Design the left half of the robot's round white head; 50 a year. Datum: neck axis, top of the head's frame. X forward, Y left, Z up.

- Frame: M3 nuts in its top at (±18, 28); a 2 mm upright plate, front face at X 87, lower edge at Z -126.
- Hat: under 1 kg, lifted off by hand. Its sleeve is 115.2 across and stands at Z 5, with 10 x 3 magnets on radius 49 at ±45° and ±135°.
- Speaker: an 80 mm disc facing out at Y 123, centre X 2, Z -63; three screws on radius 43, at 10°, 130° and 290° from straight ahead, counted upward.
- Face panel: 208 x 162 x 1.8, corners 14, centre Z -68, glued on flush, to your half only; the right half slides under it.
- Neck cover: 108 across, top at Z -144. The head nods ±10° about X 15, Z -105.
- Right half: meets at Y 0; behind, its one lap tucks under your wall from Z -85 to -40.

It must open for service without screws showing.

A double-curved shell that must fit six neighbours, at 50 a year, does not pay for a mould. It is printed in tough resin with a 2.5 mm wall, then sanded and painted.

The hat's well hides the fixing. Its 5 mm floor lies straight on the frame, so the hat's weight does not bend the shell, and two screws pass through it. The well is 116 mm wide, 0.4 mm clear of the sleeve all round, and has pockets for two magnets. Below, a fork with a 3 mm slot slides sideways on to the frame's 2 mm plate and steadies the chin without a screw.

Behind, two laps reach under the right half, above and below its own lap, so the seam cannot step either way.

The face panel lies in a 1.85 mm deep recess with a ledge behind its edge. Fifty holes in two rings, 4 and 3 mm wide, let the sound out. The bottom opening is a slot, longer fore and aft than the neck cover, so that the head can nod.

The part in CadQuery (millimetres):

```python
"""Left head shell. Z = 0 lies 570 below the brief's datum, the top of the head's frame; X and Y are the same."""

import math
import cadquery as cq

WALL = 2.5
GAP = 0.3
HEAD_LINE = [(6, 406), (60, 404), (93, 412), (112, 434), (117, 490), (115, 555), (104, 584), (71, 597), (18, 611),
             (-45, 618), (-85, 613), (-111, 596), (-121, 562), (-121, 512), (-110, 473), (-87, 442), (-48, 418)]
PANEL_LINE = [(6, 430), (42, 422), (66, 428), (79, 448), (85, 492), (83, 538), (72, 561), (49, 572), (12, 581),
              (-38, 585), (-68, 581), (-87, 571), (-95, 552), (-91, 520), (-77, 489), (-58, 467), (-32, 447)]
HEAD_BAND = 108  # half width of the straight middle
HEAD_FLANK = [(HEAD_BAND, 0), (113, 0.03), (119, 0.14), (124, 0.34), (128, 0.62), (130, 0.92)]  # y, share of the way to the panel's outline
PANEL_STEP = [(130, 0), (133.5, 2.5), (136, 6.5), (137, 11)]  # y, inset
HEAD_HALF = PANEL_STEP[-1][0]
EAR_X, EAR_Z, EAR_HOLES, EAR_RINGS = 2, 507, 25, ((34, 4), (28, 3))  # speaker holes: radius, diameter
VISOR_WALL, VISOR_Z, VISOR_HALF, VISOR_CORNER = 1.8, (421, 583), 104, 14
CLEAR = {3: 3.4, 4: 4.5, 5: 5.5}  # clearance holes by thread
PILOT = 2.3
COVER_R = 54
FRAME_T = 2
FRAME_TOP = 570
FRAME_X = (-45, 62, 87)
FRAME_CHIN = 444
WELL_R, WELL_FLOOR, MAGNET, MAGNET_R = 58, 5, (10, 3), 49
HEAD_SCREWS = [(x, y) for x in (-18, 18) for y in (-28, 28)]
CHIN_FORK = (14, 30)
HEAD_LAPS = (450, 485, 530, 595)  # behind, the halves lap under each other by turns
BAFFLE_R = 40
BAFFLE_Y = 123
BAFFLE_SCREWS = (10, 130, 290)


def sin(degrees):
    return math.sin(math.radians(degrees))


def cos(degrees):
    return math.cos(math.radians(degrees))


def polar(radius, degrees):
    return radius * cos(degrees), radius * sin(degrees)


def slab(x=(-500, 500), y=(-500, 500), z=(-500, 900)):
    return cq.Workplane("XY", origin=(x[0], y[0], z[0])).box(x[1] - x[0], y[1] - y[0], z[1] - z[0], centered=False)


def normals(points):
    """Unit normals on the left of a closed line of points."""
    n, out = len(points), []
    for k in range(n):
        before, here, after = (cq.Vector(*points[i % n], 0) for i in (k - 1, k, k + 1))
        way = ((here - before).normalized() + (after - here).normalized()).normalized()
        out.append((-way.y, way.x))
    return out


def head_section(y, line, inset=0):
    points = [cq.Vector(x + n[0] * inset, y, z + n[1] * inset) for (x, z), n in zip(line, normals(line))]
    run = [sum(math.dist(a, b) for a, b in zip(HEAD_LINE[:k], (HEAD_LINE * 2)[1:k + 1])) for k in range(len(line) + 1)]
    way = (points[1] - points[-1]) * (1 / (run[1] + run[-1] - run[-2]))
    edge = cq.Edge.makeSpline(points + points[:1], tangents=[way, way], parameters=run, scale=False)
    return cq.Wire.assembleEdges([edge])


def head_body(inset=0):
    """The left half of the head: straight middle, rounded flank, raised panel."""
    flank = []
    for k, (y, share) in enumerate(HEAD_FLANK):
        turn = 90 * k / (len(HEAD_FLANK) - 1)
        line = [(p[0] + (q[0] - p[0]) * share, p[1] + (q[1] - p[1]) * share) for p, q in zip(HEAD_LINE, PANEL_LINE)]
        flank.append(head_section(y - inset * sin(turn), line, inset * cos(turn)))
    panel = [head_section(y - inset, PANEL_LINE, step + inset * 0.6) for y, step in PANEL_STEP]
    middle = cq.Solid.extrudeLinear(flank[0], [], cq.Vector(0, -(HEAD_BAND + bool(inset)), 0))
    return (
        cq.Workplane(obj=middle)
        .union(cq.Workplane(obj=cq.Solid.makeLoft(flank)))
        .union(cq.Workplane(obj=cq.Solid.makeLoft(panel)))
    )


def ring_of(diameter, turns):
    return [polar(diameter / 2, turn) for turn in turns]


def square_of(pitch, turn=45):
    return ring_of(pitch, range(turn, 360, 90))


def rods(plane, places, diameter, start, end):
    """Cylinders square to a plane, for holes and bosses."""
    return cq.Workplane(plane).workplane(offset=start).pushPoints(places).circle(diameter / 2).extrude(end - start)


def head_band(inset, half):
    section = head_section(-half, HEAD_LINE, inset)
    return cq.Workplane(obj=cq.Solid.extrudeLinear(section, [], cq.Vector(0, 2 * half, 0)))


def face_prism(more):
    return (
        cq.Workplane("YZ", origin=(FRAME_X[2] + 5, 0, sum(VISOR_Z) / 2))
        .rect(2 * (VISOR_HALF + more), VISOR_Z[1] - VISOR_Z[0] + 2 * more)
        .extrude(40)
        .edges("|X")
        .fillet(VISOR_CORNER + more)
    )


MAGNETS = square_of(2 * MAGNET_R)
BAFFLE_HOLES = [(u, -v) for u, v in ring_of(2 * BAFFLE_R + 6, BAFFLE_SCREWS)]
EAR = cq.Plane(origin=(EAR_X, 0, EAR_Z), xDir=(1, 0, 0), normal=(0, 1, 0))  # u is x, v is -z


def head_half():
    """The left half."""
    seat, floor = VISOR_WALL + 0.05, FRAME_TOP + WELL_FLOOR
    fittings = (
        rods("XY", [(0, 0)], 2 * (WELL_R + WALL), FRAME_TOP, 630)  # well for the hat; its floor lies on the frame
        .union(face_prism(3).cut(head_band(seat + WALL, 120)))  # ledge behind the face panel
        .union(slab((FRAME_X[2] - FRAME_T - 3.5, FRAME_X[2] + 3.5), CHIN_FORK, (395, FRAME_CHIN + 9)))  # a fork slides on to the frame's face plate
        .union(rods(EAR, [(0, 0)], 2 * BAFFLE_R, BAFFLE_Y, 140))  # speaker's chamber
        .union(rods(EAR, BAFFLE_HOLES, 7.5, BAFFLE_Y, 140))
        .cut(rods(EAR, [(0, 0)], 2 * BAFFLE_R - 4, BAFFLE_Y, 140))
    )
    neck = (  # room to nod round the neck cover
        cq.Workplane("XY", origin=(0, 0, 390))
        .slot2D(32 + 2 * COVER_R + 7, 2 * COVER_R + 7)
        .extrude(52)
    )
    shell = (
        head_body()
        .cut(head_body(WALL).cut(fittings))
        .cut(slab(y=(-500, GAP / 2)))
        .cut(face_prism(GAP).cut(head_band(seat, 120)))
        .cut(face_prism(-8))
        .cut(rods("XY", [(0, 0)], 2 * WELL_R, floor, 630))
        .cut(rods("XY", MAGNETS, MAGNET[0] + 0.3, floor - MAGNET[1], floor))
        .cut(rods("XY", HEAD_SCREWS, CLEAR[3], FRAME_TOP, floor))
        .cut(slab((FRAME_X[2] - FRAME_T - 0.5, FRAME_X[2] + 0.5), CHIN_FORK, (FRAME_CHIN - 1, FRAME_CHIN + 9)))
        .cut(neck)
        .cut(rods(EAR, BAFFLE_HOLES, PILOT, BAFFLE_Y, BAFFLE_Y + 9))
    )
    for row, (radius, diameter) in enumerate(EAR_RINGS):
        turns = [(k + row / 2) * 360 / EAR_HOLES for k in range(EAR_HOLES)]
        shell = shell.cut(rods(EAR, ring_of(2 * radius, turns), diameter, BAFFLE_Y, 140))
    return shell.cut(rods(EAR, [(0, 0)], 7, HEAD_HALF - 1, 140))  # dimple amid the holes


runs = list(zip(HEAD_LAPS, HEAD_LAPS[1:]))[::2]
root = head_band(1, 6).intersect(slab(y=(GAP / 2, 6))).cut(head_band(2 * WALL, 7))
lap = head_band(WALL + GAP, 5).intersect(slab(y=(-4, 1))).cut(head_band(2 * WALL, 7))
shell = head_half()
for low, high in runs:
    for strip in (root, lap):
        shell = shell.union(strip.intersect(slab(x=(-200, -70), z=(low + GAP, high - GAP))))

result = shell
```
